Each lift motor of a drone stands on a boom and must lean 4° sideways, away from the pod. The part between them sits flat on the boom's aluminium channel, 33 mm wide with a 1.5 mm web. About the motor's axis, the channel has M3 clearance holes on 46 mm along the boom by 16 mm across, and a slot for the motor's leads 17.5 mm along the boom toward its middle. The motor's base is 60 mm across, with four M4 threads on a 30 mm circle, and its three 3.5 mm leads leave downward, through an oblong silicone bush, 13 × 7.6 mm outside, that is glued into the part and passes on through the channel's slot. The motor is screwed on from below first, and then the unit goes onto the boom. It pulls up to 98 N with a torque of 3 N m. There are four places, front and rear, left and right: 400 parts a year.

The lean is built into a wedge, so the motor and the channel both keep plain flat faces. It is milled from 6061-T6 and anodised black. The seat is a 60 mm circle, like the motor's base, and the pad is 5 mm thick in the middle, from 2.9 to 7.1 mm at the edges.

The M4 screws enter from below, and their heads must not touch the channel. They are countersunk square to the tilted seat, 3.9 mm below it. The pad is still 4.3 mm thick at the thin-side holes and 3.96 mm at the outer edges of their heads, so the heads lie under flush, but only by about 0.06 mm: the countersinks must be cut no shallower.

Four tapped M3 holes take the screws from the channel. They are 24 mm from the axis, so 3 N m puts only about 31 N on each.

There are two lead slots, 13 × 7.6 mm, one at each end. Turned half round, the pad leans the other way and still has a slot over the channel's, so one part fits all four places.

The model, in FreeCAD:

```python
"""Motor pad. A wedge that leans the motor outward."""

import math

import FreeCAD as App
import Part
from FreeCAD import Vector

CANT = 4
PAD_D, PAD, PAD_SCREWS, PAD_SLOT = 60, 5, (46, 16), (17.5, 13, 7.6)
MOTOR_CIRCLE = 30
CLEAR = {2: 2.2, 3: 3.4, 4: 4.5, 5: 5.5}


def grid(dx, dy, z=0):
    return [Vector(i * dx / 2, j * dy / 2, z) for i in (-1, 1) for j in (-1, 1)]


def slot(x, length, width, z, height):
    """An upright slot along y, centred on x."""
    r, y = width / 2, (length - width) / 2
    a, b = Vector(x + r, -y, z), Vector(x + r, y, z)
    c, d = Vector(x - r, y, z), Vector(x - r, -y, z)
    wire = Part.Wire([
        Part.LineSegment(a, b).toShape(),
        Part.Arc(b, Vector(x, y + r, z), c).toShape(),
        Part.LineSegment(c, d).toShape(),
        Part.Arc(d, Vector(x, -y - r, z), a).toShape(),
    ])
    return Part.Face(wire).extrude(Vector(0, 0, height))


MOTOR_SEAT = App.Placement(Vector(0, 0, PAD), App.Rotation(Vector(1, 0, 0), -CANT))
PAD_HOLES = grid(*PAD_SCREWS)
MOTOR_HOLES = [
    Vector(
        MOTOR_CIRCLE / 2 * math.cos(math.radians(45 + 90 * k)),
        MOTOR_CIRCLE / 2 * math.sin(math.radians(45 + 90 * k)),
        0,
    )
    for k in range(4)
]
COUNTERSUNK, SUNK_HEAD = 3.9, 8.96  # from the motor's seat to the faces of its screws, and their heads' size

# drawn flat, with the motor's seat at z = 0
pad = Part.makeCylinder(PAD_D / 2, 2 * PAD, Vector(0, 0, -2 * PAD))
bottom, through = -2 * PAD - 1, 2 * PAD + 2
for p in MOTOR_HOLES:
    pad = pad.cut(Part.makeCylinder(CLEAR[4] / 2, through, p + Vector(0, 0, bottom)))
for x in (PAD_SLOT[0], -PAD_SLOT[0]):
    pad = pad.cut(slot(x, *PAD_SLOT[1:], bottom, through))
for p in MOTOR_HOLES:
    tip = SUNK_HEAD / 2 - COUNTERSUNK
    pad = pad.cut(Part.makeCone(8, 0, 8, p + Vector(0, 0, tip - 8)))  # ISO 10642 M4

# leaned, and cut level at z = 0
pad.Placement = MOTOR_SEAT
pad = pad.common(Part.makeBox(2 * PAD_D, 2 * PAD_D, PAD_D, Vector(-PAD_D, -PAD_D, 0)))
for p in PAD_HOLES:
    pad = pad.cut(Part.makeCylinder(1.5, through, p - Vector(0, 0, 1)))  # M3

result = pad
Part.show(result)
```
